The centre conductor of a BNC vacuum terminal receives a plug's pin at one end and a push-on contact at the other. From the socket's mouth, in mm:

- Plug pin: 1.32 to 1.37. A 1.32 gauge pin must need at least 0.56 N to pull out. The socket is 2.2 outside.
- Ceramic round it: bore 2.3 to 12.05, opening at 45° to 2.6 at 12.2, then 2.6 to 28.4. The pin enters from the far end and must stop and centre itself there.
- Metal cap, growing about 5.5 ppm/K: bore 2.5 from 28.4 to 29.2, brazed to the pin at 800 °C or more.
- Vacuum contact: fits 2.4 and needs 10 bare beyond the cap. Nothing may pass 44.

It carries 3 A, and a lead may pull the tip sideways with 15 N. Bakes reach 450 °C. Quantity: 400 a year.

The furnace decides the material: a hardened copper spring would come out soft. I use Kovar, which matches the cap, and size the fingers for its annealed yield of 345 MPa.

Soft fingers must be long. The socket has a 1.45 bore and one slit 11 long, widening from 0.3 at the root to 1.1 at the mouth. The two fingers are then closed to 1.0. I estimate at least 2.1 N each on a 1.32 pin, so grip is 2 × 2.1 × 0.17 = 0.71 N, to be tested. The largest plug pin brings the roots to about 220 MPa.

Behind the socket a 45° cone steps up to 2.4 and seats in the ceramic. The rest is drawn wire left at size, with only its ends turned. At 41.1 long it leaves 11.9 beyond the cap, with a round tip to lead the contact on. The side load gives 15 × 11.9 / 1.36 = 131 MPa at the cap.

The part in build123d (millimetres):

```python
"""Pin. Centre conductor; the socket's mouth on z = 0. Before the fingers are closed, the mouth is as wide as the bore."""

from build123d import *

MOUTH = 28  # from the vacuum flange's sealing face back to the mouth of the BNC jack round the socket
SOCKET_AT = 3.4  # from the jack's mouth in to the socket's
SOCKET_D = 2.2
SOCKET_BORE = 1.45
SOCKET_MOUTH = 1  # between the closed tips
SOCKET_LEAD_IN = 0.15
SOCKET_L = 12
SOCKET_DEPTH = 11.5
SLIT_L = 11
SLIT_ROOT = 0.3
SLIT_MOUTH = 1.1  # before the fingers are closed
PIN_D = 2.4  # takes a push-on contact or a screw barrel
PIN_OUT = 16.5  # from the flange's sealing face out to the pin's tip, on the vacuum side
PIN_L = MOUTH + PIN_OUT - SOCKET_AT
mouth = SOCKET_MOUTH

pin_r, socket_r, bore_r = PIN_D / 2, SOCKET_D / 2, SOCKET_BORE / 2
closed, lead_r = (SOCKET_BORE - mouth) / 2, bore_r + SOCKET_LEAD_IN
with BuildPart() as pin:
    for share in (0, 0.5, 1):  # one finger, bowed inward from its root to its tip
        with BuildSketch(Pos(-closed * share**2, 0, SLIT_L * (1 - share))):
            Circle(socket_r)
            Circle(bore_r, mode=Mode.SUBTRACT)
            split(bisect_by=Plane.YZ.offset((SLIT_ROOT + (SLIT_MOUTH - SLIT_ROOT) * share) / 2))
    loft()
    with Locations((-closed, 0, 0)):
        Cone(lead_r, 0, lead_r, align=(Align.CENTER, Align.CENTER, Align.MIN), mode=Mode.SUBTRACT)
    mirror(about=Plane.YZ)
    with BuildSketch(Plane.XZ):
        with BuildLine():
            Polyline((0, PIN_L), (0, SOCKET_DEPTH), (bore_r, SOCKET_DEPTH), (bore_r, SLIT_L), (socket_r, SLIT_L),
                     (socket_r, SOCKET_L), (pin_r, SOCKET_L + pin_r - socket_r), (pin_r, PIN_L - pin_r))
            RadiusArc((pin_r, PIN_L - pin_r), (0, PIN_L), -pin_r)
        make_face()
    revolve(axis=Axis.Z)

result = pin.part
```
